The window in an armoured door needs a ring that joins its glazing to the door. Eight a year.

All sizes are centred on the window, width by height. The door is 15 mm hard plate with a 440 x 490 cut-out. The clear view is 330 x 380. The ring is welded to the door's inner face. On the ring's own inner side lies the pane, 390 x 440, on a rubber bed 30 wide. Round the pane stands a welded rim, 400 x 450 inside and 500 x 550 outside, to which the pane's clamping frame is bolted.

A blast of 2 MPa on the clear view pushes the pane inward, and the rim pulls the ring off the door with that force. The blast also presses on the ring itself, where it lies bare in the door's cut-out. As the door shuts, the ring enters a wall opening 540 wide.

The ring's hole is the clear view, 330 x 380, which gives the 30 mm bed its full support. Outside, it measures 520 x 570. That laps the door by 40 all round, leaves a 10 mm ledge beside the rim for a fillet weld, and passes the wall opening with 10 mm on each side.

Through the rim, the blast pulls with 2 MPa x 330 x 380 = 251 kN. Spread over about 1,900 mm of rim, that is 132 N/mm. The pane presses on its frame over the 30 mm beside the clear view, so this force acts 80 mm inside the ring's outer weld. On the ring's bare face it presses with 2 MPa x (440 x 490 - 330 x 380) = 180 kN, or 95 N/mm over the same length, 67.5 mm inside that weld. Held there alone, the ring would bend by 132 x 80 + 95 x 67.5 = 17.0 kNmm per mm. At 15 mm thickness that makes 453 MPa, over the 355 at which S355 yields.

The outer fillet weld can't take that bending either, which would open it at its root. So the ring must also be welded to the door along the edge of the cut-out. That shortens both levers by 40 mm, and the ring bends by 132 x 40 + 95 x 27.5 = 7.9 kNmm per mm. At 15 mm thickness that makes 210 MPa, under the 355; at 8 mm it would be 740 and the ring would yield.

S355 is strong enough and welds more easily than the hard door plate. The ring is one flat piece, cut from plate, with rounded corners inside and out.

The model, in OpenSCAD:

```openscad
// Door seat.

$fn = 96;

DOOR_WINDOW = [330, 380];
SEAT_RING_W = 95;
DOOR_SEAT_T = 15;

RING_R = 20;
WINDOW_R = 30;
eps = 0.01;

module rounded_rectangle(size, r) {
    offset(r = r)
        square([size[0] - 2 * r, size[1] - 2 * r], center = true);
}

// Cuts a window's opening through a plate of thickness t
module window(size, t) {
    translate([0, 0, -eps])
        linear_extrude(height = t + 2 * eps)
            rounded_rectangle(size, WINDOW_R);
}

module window_ring(size, width, t) {
    difference() {
        linear_extrude(height = t)
            rounded_rectangle([size[0] + 2 * width, size[1] + 2 * width], RING_R);
        window(size, t);
    }
}

module door_seat() {
    window_ring(DOOR_WINDOW, SEAT_RING_W, DOOR_SEAT_T);
}

door_seat();
```
